Under a rescue craft's shroud, this part leads 11.6 l/s of sea water from below up to a pump impeller, at up to 0.6 bar. Datum is the ends of the motor housing's four posts, on the shaft's axis, aft positive: M4 threads at (±40, ±22) mm, a nose of 32 mm reaching 4.5 mm with a shaft seal that must stay wet, a 9 mm shaft, an impeller of 59.8 mm from 131 to 158.5 mm, and at 163 mm a pump stage with a spigot of 64.4 × 2.3 mm and four M4 screws at 37.5 mm radius, at 45° to the horizontal. A grating rolled to 52 mm radius closes the inlet, held by 2.9 mm tapping screws at 9 and 134 mm. The shroud's inside radius falls from 59.8 mm at the datum to 51.5 mm at 163 mm; it is open below from 1 to 141 mm, and air can collect in it. Make 2,000 a year.

A curved water passage with mounts at both ends is a moulding, and glass-filled nylon stands sea water and swells only a little. The tool opens across the axis, with a core through the mouth and a slide at each end.

The roof rises 82 mm over 107 mm, from the inlet to the crown of a round tunnel. The tunnel's radius is about 30.4 mm, which leaves 0.5 mm round the impeller. Walls are 3 mm on the ramp. Round the tunnel they fall with the draft from 3.9 mm to 3.3 mm, and 1.3 mm is left round the recess at its end.

The shaft has to pierce the roof, and through a bare hole there the pump would suck air from the shroud. So a closed tube, 38 mm wide outside, runs from the mounting plate into the ramp. The motor's nose, bedded in sealant, shuts its front. It floods from the water passage, which wets the seal, and a small hole drains it.

The aft end has a 65 mm recess for the pump stage and four lugs with threaded inserts. The grating's two pilot holes are drilled.

The part in CadQuery (millimetres):

```python
"""Intake duct. Leads the water from the mouth under the shroud up to the impeller; it sits on the housing's nose and posts.
The nose, bedded in neutral silicone sealant, shuts the shaft tube, which floods from the water's way and keeps the lip seal wet.
z runs aft along the shaft and y points up; the brief's datum, the ends of the housing's posts, lies at z = 81 (POST_END)."""

import math
import cadquery as cq

PILOT_D = 2.4
POSTS = (80, 44)
POST_END = 81
NOSE_D = 32
SHAFT_D = 9
DUCT_WALL, PLATE_T, MOUTH_R, HOOD_R = 3, 4, 52, 30
SHAFT_TUBE_R, SHAFT_TUBE_END, TUBE_DRAIN_D = 19, 175, 3.8   # the tube round the shaft keeps air out of the pump
TUBE_LEG_GAP, TUBE_FLOOR_L, GRATING_BOSS = 32.5, 60, (6.8, 15, 20)   # the room between its legs, and the front screw's boss in it
RAMP_FROM, RAMP_TO, RAMP_DROP, LIP_Z, DUCT_END = 97, 204, 82, 207, 244
TUNNEL_R = 30.4
REGISTER_R = 32.5
REGISTER_H = 2.5
LUG_R, LUG_D, LUG_FLOOR = 37.5, 9.5, 3
GRATING_SCREWS_Z = (90, 215)
M4_INSERT_HOLE = (5, 9)                     # diameter and depth for a heat-set insert


def sin(degrees):
    return math.sin(math.radians(degrees))


def cos(degrees):
    return math.cos(math.radians(degrees))


def tan(degrees):
    return math.tan(math.radians(degrees))


def polar(radius, degrees):
    return radius * cos(degrees), radius * sin(degrees)


def ring_of(radius, count, start=0):
    return [polar(radius, start + 360 * k / count) for k in range(count)]


def corners(length, width):
    return [(a * length / 2, b * width / 2) for a, b in ((1, 1), (-1, 1), (-1, -1), (1, -1))]


def level(z, x=0, y=0):
    """A workplane square to the shaft."""
    return cq.Workplane("XY", origin=(x, y, z))


def drafted(diameter, height, draft=1, at=(0, 0, 0), way=(0, 0, 1)):
    """A round boss or hole that narrows away from its foot."""
    return cq.Solid.makeCone(diameter / 2, diameter / 2 - height * tan(draft), height, cq.Vector(*at), cq.Vector(*way))


def half_space(plane, depth):
    """A block on one side of a plane: above it for a positive depth, below it for a negative one."""
    return cq.Workplane(plane).rect(400, 400).extrude(depth)


POST_HOLES = corners(*POSTS)
LUGS = ring_of(LUG_R, 4, 45)


def pilot(z):
    """A grating screw's blind pilot hole, up from the mouth, with its drill's point."""
    r = PILOT_D / 2
    return (
        level(z, y=-MOUTH_R)
        .polyline([(0, 0), (r, 0), (r, PILOT_DEEP), (0, PILOT_DEEP + r * tan(31))])
        .close()
        .revolve(360, (0, 0), (0, 1))
    )


def hood(wall, start, end):
    """The intake's ramp, an arch that rises from the mouth to the tunnel, so far outside the water's way."""
    sections = []
    for k in range(15):
        z = start + (end - start) * k / 14
        left = max(RAMP_TO - z, 0) / (RAMP_TO - RAMP_FROM)
        slope = 1.5 * RAMP_DROP / (RAMP_TO - RAMP_FROM) * left ** 0.5
        y, r = -RAMP_DROP * left ** 1.5 + wall * (math.hypot(1, slope) - 1), HOOD_R + wall
        side = cq.Vector(r * cos(1), y + r * sin(1), z)
        foot = cq.Vector(r * cos(1) + 70 * tan(1), y + r * sin(1) - 70, z)
        other, other_foot = (cq.Vector(-p.x, p.y, z) for p in (side, foot))
        sections.append(cq.Wire.assembleEdges([
            cq.Edge.makeThreePointArc(side, cq.Vector(0, y + r, z), other),
            cq.Edge.makeLine(other, other_foot),
            cq.Edge.makeLine(other_foot, foot),
            cq.Edge.makeLine(foot, side),
        ]))
    return cq.Workplane(obj=cq.Solid.makeLoft(sections))


def shaft_tube_body(radius):
    """The shaft tube as a solid from the plate into the ramp: a round top on two drafted legs."""
    x, y = polar(radius, 0.6)
    foot = x + MOUTH_R * tan(0.6)
    return (
        level(POST_END + 1)
        .moveTo(x, y)
        .threePointArc((0, radius), (-x, y))
        .lineTo(-foot, -MOUTH_R - 1)
        .lineTo(foot, -MOUTH_R - 1)
        .close()
        .extrude(SHAFT_TUBE_END - POST_END - 1)
    )


def lug_outline(tube_r):
    """A tube with the pump's four screw lugs."""
    return (
        cq.Sketch()
        .circle(tube_r)
        .push(LUGS)
        .circle(LUG_D / 2)
        .reset()
        .clean()
        .vertices()
        .filter(lambda v: abs(v.Center().Length - tube_r) < 0.01 and abs(v.Center().y) > 1)
        .fillet(1.5)
    )


PLATE_BACK = cq.Plane((0, 0, POST_END + PLATE_T), (1, 0, 0), (0, sin(0.6), cos(0.6)))   # drafted toward the top
LIP_BACK = cq.Plane((0, 0, LIP_Z + DUCT_WALL), (1, 0, 0), (0, -sin(0.6), cos(0.6)))
WAY_END = cq.Plane((0, 0, LIP_Z), (1, 0, 0), (0, sin(0.6), cos(0.6)))
SHAFT_WAY = (SHAFT_D + 3.4, RAMP_TO - POST_END - 30, 0.5)   # diameter, length and draft
TUBE_DRAIN, TUBE_DRAIN_AT = (TUBE_DRAIN_D, TUBE_FLOOR_L, 0.5), (0, 2 - NOSE_D / 2, POST_END)   # from the tube's floor into the water's way
TUNNEL = [(0, LIP_Z - 1), (TUNNEL_R - 0.15, LIP_Z - 1), (TUNNEL_R + 0.2, DUCT_END - REGISTER_H), (REGISTER_R, DUCT_END - REGISTER_H), (REGISTER_R, DUCT_END), (0, DUCT_END)]
TUNNEL_WALL = 3.8
PILOT_DEEP = 9


def duct_moulding():
    outside, water = hood(DUCT_WALL, RAMP_FROM - 6, LIP_Z + 5), hood(0, RAMP_FROM - 4, LIP_Z + 2)
    way = water.intersect(half_space(WAY_END, -400))

    plate_outline = (
        cq.Sketch()
        .rect(POSTS[0] + 12, POSTS[1] + 12)
        .vertices()
        .fillet(6)
        .reset()
        .push([(0, 22 - MOUTH_R)])
        .rect(2 * SHAFT_TUBE_R + 4, 2 * MOUTH_R - 44)
        .reset()
        .clean()
    )
    between_legs = (
        cq.Sketch()
        .push([(0, -MOUTH_R)])
        .rect(TUBE_LEG_GAP, 2 * MOUTH_R)
        .reset()
        .circle(SHAFT_TUBE_R, mode="s")
        .vertices(">Y")
        .fillet(1)
    )
    plate = (
        level(POST_END + PLATE_T + 1)
        .placeSketch(plate_outline)
        .extrude(-PLATE_T - 1, taper=1)
        .intersect(half_space(PLATE_BACK, -400))
        .union(shaft_tube_body(SHAFT_TUBE_R))
        .cut(cq.Workplane(obj=drafted(NOSE_D + 0.2, SHAFT_TUBE_END - POST_END + 1, 0.5, (0, 0, POST_END))))
        .cut(level(POST_END).placeSketch(between_legs).extrude(TUBE_FLOOR_L, taper=0.5))
    )

    aft_boss = (
        level(LIP_Z + 2, y=-TUNNEL_R - 1 - 25 / 2)
        .rect(6.5, 25)
        .extrude(GRATING_SCREWS_Z[1] + 3.5 - LIP_Z - 2, taper=1)
    )
    aft = (
        level(LIP_Z + 2)
        .placeSketch(lug_outline(TUNNEL_R + TUNNEL_WALL))
        .extrude(DUCT_END - LIP_Z - 2, taper=0.6)
        .union(aft_boss)
        .intersect(half_space(LIP_BACK, 400))
    )

    front_boss = (
        level(GRATING_SCREWS_Z[0] - 3.5 + GRATING_BOSS[2], y=PILOT_DEEP + 3 - MOUTH_R - GRATING_BOSS[1] / 2)
        .rect(*GRATING_BOSS[:2])
        .extrude(-GRATING_BOSS[2], taper=1)
    )
    gate_pad = cq.Solid.makeCone(4, 3.5, 2.5, cq.Vector(0, TUNNEL_R + TUNNEL_WALL - 2.5, RAMP_TO), cq.Vector(0, 1, 0))
    duct = (
        outside.intersect(half_space(LIP_BACK, -400))
        .union(front_boss)
        .union(cq.Workplane(obj=gate_pad))
        .union(plate)
        .union(aft)
        .cut(way)
        .intersect(level(0).circle(MOUTH_R).extrude(DUCT_END + 1))
        .cut(cq.Workplane("XZ").polyline(TUNNEL).close().revolve(360, (0, 0), (0, 1)))
    )

    holes = [drafted(*TUBE_DRAIN, at=TUBE_DRAIN_AT), drafted(*SHAFT_WAY, at=(0, 0, POST_END))]
    holes += [drafted(4.6, PLATE_T + 1, at=(x, y, POST_END)) for x, y in POST_HOLES]
    holes += [drafted(4.9, DUCT_END - LIP_Z - DUCT_WALL - LUG_FLOOR, 0.5, (x, y, DUCT_END), (0, 0, -1)) for x, y in LUGS]
    for hole in holes:
        duct = duct.cut(cq.Workplane(obj=hole))
    return duct.cut(level(DUCT_END).pushPoints(LUGS).circle(M4_INSERT_HOLE[0] / 2).extrude(-M4_INSERT_HOLE[1]))


result = duct_moulding()
for z in GRATING_SCREWS_Z:
    result = result.cut(pilot(z))
```
